A toy robot's arm has three links in a row, posed by hand and held by rubber rings. This is the one between elbow and wrist. Datum: the elbow's axis; the wrist's axis is parallel to it, 23 mm ahead.

- Elbow: the neighbour's fork has cheeks 10 mm apart and 13.6 mm round, and a hollow of 6.95 mm radius behind the axis. Its pin is 8.35 mm thick. In the middle, a ring of 1.5 mm cord sits on a 6.25 mm seat and must rub in this link with 1.15 mm of radial room.
- Wrist: the next piece's tongue is 9.1 mm wide and 10.6 mm round. Its pin is 15.3 mm long and 6.35 mm thick, 5.95 mm at the tip, with a 7 mm head. A second ring on a 4.25 mm seat, 6.05 mm from the middle, must hold the pin in this link, yet let it be pushed out.
- Swing: 86 degrees each way at the elbow, 79 at the wrist.
- Moment at the elbow: 16 N mm.
- 100,000 a year.

One end is a tongue and the other a fork. The tongue is 9.7 mm wide and 13.6 mm round, so it has 0.15 mm of play all round in the neighbour's fork. Its eye is 8.55 mm, which squeezes the ring from 1.5 to 1.15 mm.

The fork is 15 mm wide with a 9.4 mm gap. One cheek has a recess for the pin's head. The other has a 6.55 mm bore with a bead 0.2 mm high: the pin's second ring snaps behind it and comes back over it under a firm push.

ABS is stiff enough for 16 N mm and moulds these details cleanly. The mould opens along the hinge axes, so the bores come with the draw. One slide from the wrist's end forms the fork's gap, and cores the shank to walls of 1.5 to 2.7 mm. Two places are thinner: 0.7 mm beside the core's inner end, on a strip 0.7 mm long at the tongue's shoulders, and 0.4 mm or less at the edges over and under the gap. At the strip, the 1.8 mm walls above and below carry the 16 N mm alone, at under 0.2 MPa. Four bellows-like ribs are styling, but the one nearest the elbow also ends the swing there at 86 degrees, where it meets the neighbour's fork.

The part in build123d (millimetres):

```python
"""Middle link."""

import math
from build123d import *

DRAFT = math.tan(math.radians(0.75))  # skins
RIB_DRAFT = math.tan(math.radians(0.6))  # ribs, posts and bores
PLAY = 0.15  # between mouldings that slide or lie together
FIT = 0.1  # round a shoulder's peg
RING_STRETCH = 0.25
RING_ROOM = 1.15
RING_GROOVE = 2
NECK_RING = 9
PEG_ROOT_L = 8.5
PEG_TIP_D = 8.6
SHOULDER = dict(d=16, w=16, face=10.4, ring=NECK_RING, band=6)  # ring: the bore of its O-ring
ELBOW = dict(d=13.6, w=16.6, face=9, ring=6, gap=10, land=4.7)
WRIST = dict(d=10.6, w=15, face=7, ring=4, gap=9.4, land=3.7)
CHEEK_BEAD = 0.2
FACE_T = 1.2  # the round faces are the heads of pins; a barrel that hinges is parted, here into a fork and a tongue
MIDDLE_L = 23
LINK_SECTION = (13.6, 8.8)
BELLOWS_PITCH = 1.5
SIDE = Plane.YZ


def outline(corners, inset=0.0):
    """A closed wire of lines and arcs through corners (u, v, radius), moved inward by inset."""
    points = [Vector(c[0], c[1]) for c in corners]
    around = lambda row: zip(row[-1:] + row[:-1], row, row[1:] + row[:1])
    hand = math.copysign(1, sum(b.cross(c).Z for _, b, c in around(points)))
    inward = lambda a, b: Vector(0, 0, hand).cross((b - a).normalized())
    points = [b + (inward(a, b) + inward(b, c)) * (inset / (1 + inward(a, b).dot(inward(b, c)))) for a, b, c in around(points)]
    bends = []
    for (a, b, c), corner in zip(around(points), corners):
        into, out = (b - a).normalized(), (c - b).normalized()
        if len(corner) < 3 or not corner[2]:
            bends.append([b])
            continue
        half = math.radians(into.get_angle(out)) / 2
        radius = max(corner[2] - inset * math.copysign(1, hand * into.cross(out).Z), 0.3)
        run = min(radius * math.tan(half), 0.48 * (b - a).length, 0.48 * (c - b).length)
        bends.append([b - into * run, b + (out - into).normalized() * (run * math.tan(half / 2)), b + out * run])
    edges = []
    for _, bend, following in around(bends):
        edges += [Edge.make_three_point_arc(*bend)] if len(bend) == 3 else []
        edges.append(Edge.make_line(bend[-1], following[0]))
    return Wire(edges)


def lofted(plane, rows, smooth=False):
    """A solid through rows (height over the plane, corners, inset)."""
    return Solid.make_loft([plane.offset(h) * outline(corners, inset) for h, corners, inset in rows], ruled=not smooth)


def drafted(plane, corners, start, end, draft=RIB_DRAFT):
    """Corners at their size at height start, shrinking by the draft toward end; a negative draft lets them grow."""
    return lofted(plane, [(start, corners, 0), (end, corners, draft * abs(end - start))])


def prism(plane, corners, start, end, inset=0.0):
    return Solid.extrude(Face(plane.offset(start) * outline(corners, inset)), plane.z_dir * (end - start))


def turned(corners, angle=360, start=0):
    """Corners (radius, z, corner radius) revolved about z."""
    return Solid.revolve(Face(Plane.XZ * outline(corners)), angle, Axis.Z).rotate(Axis.Z, start)


def square(u0, u1, v0, v1, radius=0):
    return [(u0, v0, radius), (u1, v0, radius), (u1, v1, radius), (u0, v1, radius)]


def both_sides(corners):
    return [*corners, *((-c[0], *c[1:]) for c in corners[::-1] if c[0])]


def along_x(shape):
    return shape.rotate(Axis.Y, 90)


def ring_seat(ring):
    """The radius that a friction ring of this bore is stretched onto."""
    return (ring + RING_STRETCH) / 2


def ring_eye(ring):
    """The radius that it rubs in."""
    return ring_seat(ring) + RING_ROOM


def link_section(size):
    """Crowned from the parting line in the middle."""
    x, z = size[0] / 2, size[1] / 2
    return both_sides([(0, -z), (x, x * 0.035 - z, 2), (x, z - x * 0.035, 2), (0, z)])


def shank(size, start, end):
    return prism(Plane.XZ, link_section(size), start, end)


def bellows(size, first, count, pitch=BELLOWS_PITCH):
    half = 0.49 * abs(pitch)
    return [lofted(Plane.XZ, [(first + k * pitch + d, link_section(size), inset) for d, inset in ((-half, 0.1), (0, -0.65), (half, 0.1))], smooth=True) for k in range(count)]


def barrel(joint, width=None):
    r, x = joint["d"] / 2, (width or joint["w"]) / 2
    edge = 0.3 if width else joint["d"] / 13
    band = [(r - 0.05, joint["band"] / 2), (r - 0.3, joint["band"] / 2 + 0.15)] if "band" in joint else []
    half = [*band, (r - x * DRAFT - 0.3 * bool(band), x, edge), (0, x)]
    return along_x(turned([*((c[0], -c[1], *c[2:]) for c in half[::-1]), (r, 0), *half]))


def bore(joint):
    """A barrel's bore, with a recess for the head at +x. A shoulder's is stepped for its peg; a fork's has a bead in the far cheek"""
    x, recess, eye = joint["w"] / 2, joint["face"] / 2 + 0.4, ring_eye(joint["ring"])
    floor = x - FACE_T
    head = lambda r: [(r, floor - 0.3), (r + 0.3, floor), (recess - 0.1, floor), (recess, x + 0.1), (0, x + 0.1)]
    if joint is SHOULDER:
        step, tip = PEG_ROOT_L + RING_GROOVE - x, PEG_TIP_D / 2 + FIT
        return along_x(turned([(0, -x - 0.1), (eye + 0.5, -x - 0.1), (eye + 0.1, 0.4 - x), (eye, step - RING_GROOVE), (eye, step), (tip + 0.35, step), (tip + 0.04, step + 0.4), *head(tip)]))
    cheek = -joint["gap"] / 2
    far_face = [(0, -x - 0.1), (recess, -x - 0.1), (recess - 0.1, 0.3 - x), (eye + 0.02, 0.3 - x)]
    bead = [(eye, cheek - 0.65), (eye - CHEEK_BEAD, cheek - 0.4), (eye - CHEEK_BEAD, cheek - 0.25), (eye, cheek + 0.05)]
    return along_x(turned([*far_face, *bead, *head(eye + 0.06)]))


def fork_gap(joint):
    """The room for the next link's tongue; the shank ends in a land over and under it."""
    r, x = joint["d"] / 2 + PLAY, joint["gap"] / 2
    rise = math.sqrt(r ** 2 - joint["land"] ** 2)
    with BuildPart() as gap:
        with BuildSketch(SIDE):
            with BuildLine():
                Polyline((joint["land"], -rise), (joint["land"], -r), (-40, -r - 1), (-40, r + 1), (joint["land"], r), (joint["land"], rise))
                ThreePointArc((joint["land"], rise), (r, 0), (joint["land"], -rise))
            make_face()
        extrude(amount=x + 1, both=True)
        add(drafted(Plane.XZ, square(-x, x, -r - 2, r + 2), -r - 0.1, 41, -RIB_DRAFT), mode=Mode.INTERSECT)
    return gap.part


def tongue_cuts(joint):
    """The shoulders that clear the fork's cheeks, and the eye that the pin's first ring rubs in."""
    r, x, eye = joint["d"] / 2 + PLAY, joint["gap"] / 2 - PLAY, ring_eye(joint["ring"])
    half = [(eye + 0.03, x - 0.5), (eye + 0.3, x), (r, x), (r + 0.1, 12), (0, 12)]
    return along_x(turned([*((u, -v) for u, v in half[::-1]), (eye - 0.01, 0), *half]))


def link_core(size, joint, length):
    """Coring of a link from its far end"""
    x, z = 4.3, size[1] / 2 - 1.6
    return drafted(Plane.XZ, square(-x, x, -z, z, 1), length, ring_eye(joint["ring"]) + 2)


near = ELBOW
far = WRIST
size = LINK_SECTION
length = MIDDLE_L
ribs = [(4.8, 4)]
side = 1

with BuildPart() as part:
    add(shank(size, 0, length))
    add([rib for row in ribs for rib in bellows(size, *row)])
    add(barrel(near) if near is SHOULDER else barrel(near, near["gap"] - 2 * PLAY))
    add(bore(near).rotate(Axis.Y, 90 - 90 * side) if near is SHOULDER else tongue_cuts(near), mode=Mode.SUBTRACT)
    with Locations((0, -length, 0)):
        add(barrel(far))
        add([fork_gap(far), bore(far)], mode=Mode.SUBTRACT)
    add(link_core(size, near, length), mode=Mode.SUBTRACT)

result = part.part
```
